This piece rolls round a patient's forearm and carries the turning motor, wrist joint and grip. Datum: forearm axis, x to the arm's outer side.

- **Rail:** an arc over ±112°, mean radius 72, 24 wide. V rollers, 18 mm, on M5 studs run 18.5 mm inside and outside its middle.
- **Gears:** idler stud, 8 mm, at (107, 61.8); gearhead at (107, 119.3), pilot 26, four M4 on 35. Their guard follows rims of 44 and 30 mm radius, with an M3 screw into each edge.
- **Wrist plate:** 66 wide, butts on the hand side at y = -85.5; M4 at x = 0, ±24; 3 mm dowels at x = ±12.
- **Stop pin:** M5 at (67, 0).

A wrist 75 mm across is laid in from -x. The wrist drive can push 150 N at the grip, 102 mm from the roller face. 20 a year.

The arm has to be laid in, so the carriage is an open ring over ±112°, like its rail. Its gap is 108 mm wide at the 58 mm inner radius.

The outline lies in one plane, so I have it water-jet cut from 8 mm aluminium 7075-T6; a laser would leave fine cracks in this alloy's melted edge. Screw holes are drilled and tapped in a jig, the guard's two M3 from the edge, and the counterbores are milled. The gearhead pilot is milled, and the idler and dowel holes are reamed, in one clamping. It is then painted. The plate offers the M5 roller studs 8 mm of thread.

Eight rollers, four inside and four outside the rail, sit within about ±32°. The ring widens there to 46 to 98 mm radius. One lobe carries idler and gearhead in the same plate, which fixes their centre distance. A horn at -y takes the wrist plate.

The weak place is the 20 mm wide ring between rollers and horn. Taking 150 N × 102 mm as pure bending on 213 mm³ gives 72 MPa, far below yield.

CAD program (CadQuery, mm):

```python
"""Forearm carriage. An open ring round the wrist; one of its horns carries the wrist drive."""

from math import asin, cos, degrees, radians, sin
import cadquery as cq

PITCH = {2.5: 0.45, 3: 0.5, 4: 0.7, 5: 0.8, 6: 1, 8: 1.25, 10: 1.5, 12: 1.75}
CLEAR = {2.5: 2.9, 3: 3.4, 4: 4.5, 5: 5.5, 6: 6.6, 8: 9, 10: 11}
COUNTERBORE = {2.5: 5, 3: 6, 4: 8, 5: 9.5, 6: 11, 8: 14}
LEAD_IN = 0.5
TIGHT, SLIDING = -0.01, 0.01  # reamed or ground holes of a dowel


class SIZE_11:
    pilot = 44
    plate = 8
    stop = 4
    skirt = 1.2


RECESS = 1.5
STOP_GAP = 7.5
PLATE_Z = RECESS + STOP_GAP
SKIRT_GAP = 1
J6_FACE = 72.5


class ARC_5:
    rail = 72
    width = 24
    roller = 18
    stud = 5
    module = 1
    teeth = 165
    idler = 82
    pinion = 33
    lead = 0
    inside = (-32, -11, 11, 32)
    outside = (-30, -16, -2, 30)
    offset = 30
    plate = 8
    rim = 30
    stop = 67
    lug_turn = 0


IDLER_RIM = 44
IDLER_PILOT = 8
VEE = 2.5
WRIST_SCREWS = (-24, 0, 24)
WRIST_PINS = (-12, 12)
GEARHEAD_PILOT = 26
GEARHEAD_CIRCLE = 35


def polar(radius, angle):
    return radius * cos(radians(angle)), radius * sin(radians(angle))


def stop_radius(d):
    return d.pilot / 2 + d.stop + 1


def skirt_radius(d):
    return stop_radius(d) + d.stop + SKIRT_GAP + d.skirt


def carriage_span(arc):
    half = max(arc.inside) + 8
    return arc.lead - half, arc.lead + half


def wheel_centre(arc):
    """Of the wheel that runs on the sector."""
    return polar(arc.module * (arc.teeth + arc.idler) / 2, arc.offset)


def pinion_centre(arc):
    """Beyond an idler, it lies toward the little finger."""
    x, y = wheel_centre(arc)
    return x, y + arc.module * (arc.idler + arc.pinion) / 2


def roller_centres(arc):
    off = arc.width / 2 + arc.roller / 2 - VEE
    return [polar(arc.rail - off, arc.lead + a) for a in arc.inside] + [polar(arc.rail + off, arc.lead + a) for a in arc.outside]


def circle_of(diameter, count, start=0):
    return [polar(diameter / 2, start + 360 * k / count) for k in range(count)]


def shifted(points, by):
    return [(x + by[0], y + by[1]) for x, y in points]


def fan(inner, outer, start, end, thickness):
    """A part of a ring between two angles."""
    mid = (start + end) / 2
    return (
        cq.Workplane("XY")
        .moveTo(*polar(outer, start))
        .threePointArc(polar(outer, mid), polar(outer, end))
        .lineTo(*polar(inner, end))
        .threePointArc(polar(inner, mid), polar(inner, start))
        .close()
        .extrude(thickness)
    )


def gear_room(arc):
    """The outline round pinion and idler."""
    slope = degrees(asin(2 * (IDLER_RIM - arc.rim) / arc.module / (arc.idler + arc.pinion)))
    wheel = shifted([polar(IDLER_RIM, a) for a in (180 - slope, 270, slope)], wheel_centre(arc))
    pinion = shifted([polar(arc.rim, a) for a in (slope, 90, 180 - slope)], pinion_centre(arc))
    return (
        cq.Workplane("XY")
        .moveTo(*wheel[0])
        .threePointArc(wheel[1], wheel[2])
        .lineTo(*pinion[0])
        .threePointArc(pinion[1], pinion[2])
        .close()
        .extrude(arc.plate)
    )


def guard_screw(arc, centre, rim, angle, m=3, depth=7):
    """In the carriage's rim, round the gears."""
    x, y = shifted([polar(rim, angle)], centre)[0]
    plane = cq.Plane(origin=(x, y, arc.plate / 2), xDir=(0, 0, 1), normal=(*polar(1, angle), 0))
    thread = cq.Workplane(plane).circle(m / 2).extrude(-depth)
    core = cq.Workplane(plane).circle((m - PITCH[m]) / 2).extrude(-(depth + 2 * PITCH[m]))
    return thread.union(core)


WRIST_BOLTS = [(x, -J6_FACE - PLATE_Z - SIZE_11.plate / 2) for x in WRIST_SCREWS]
WRIST_DOWELS = [(x, WRIST_BOLTS[0][1]) for x in WRIST_PINS]

arc, motor = ARC_5, pinion_centre(ARC_5)

wrist_flange = (
    cq.Workplane("XY")
    .moveTo(0, WRIST_BOLTS[0][1] - 7 + 30 / 2)
    .rect(2 * skirt_radius(SIZE_11), 30)
    .extrude(arc.plate)
)
body = (
    fan(58, 78, -112, 112, arc.plate)
    .union(fan(46, 98, *carriage_span(arc), arc.plate))
    .union(fan(58, 98, 0, 55, arc.plate))
    .union(gear_room(arc))
    .union(wrist_flange)
)

# the outline's kinks; the smooth joints round the gears lie beyond x or y = 100
body = body.edges("|Z").filter(lambda e: e.Center().x < 100 and e.Center().y < 100).fillet(2.5)

# the gearhead's seat with its lead-in
body = (
    body.cut(cq.Workplane("XY").moveTo(*motor).circle(GEARHEAD_PILOT / 2).extrude(arc.plate))
    .faces(">Z")
    .edges(cq.selectors.NearestToPointSelector((*motor, arc.plate)))
    .chamfer(LEAD_IN)
)

# screws of gearhead and wrist, sunk from below
screws = shifted(circle_of(GEARHEAD_CIRCLE, 4), motor) + WRIST_BOLTS
body = (
    body.copyWorkplane(cq.Workplane("XY"))
    .pushPoints(screws)
    .circle(CLEAR[4] / 2)
    .cutBlind(arc.plate)
    .pushPoints(screws)
    .circle(COUNTERBORE[4] / 2)
    .cutBlind(4.2)
)

# idler, roller studs, stop lug and wrist dowels
body = (
    body.pushPoints([wheel_centre(arc)])
    .circle((IDLER_PILOT + SLIDING) / 2)
    .cutBlind(arc.plate)
    .pushPoints(roller_centres(arc))
    .circle(arc.stud / 2)
    .cutBlind(arc.plate)
    .pushPoints([polar(arc.stop, arc.lead + arc.lug_turn)])
    .circle(5 / 2)
    .cutBlind(arc.plate)
    .pushPoints(WRIST_DOWELS)
    .circle((3 + TIGHT) / 2)
    .cutBlind(arc.plate)
)

result = (
    body.cut(guard_screw(arc, wheel_centre(arc), IDLER_RIM, arc.offset - 30))
    .cut(guard_screw(arc, motor, arc.rim, arc.offset + 30))
)
```
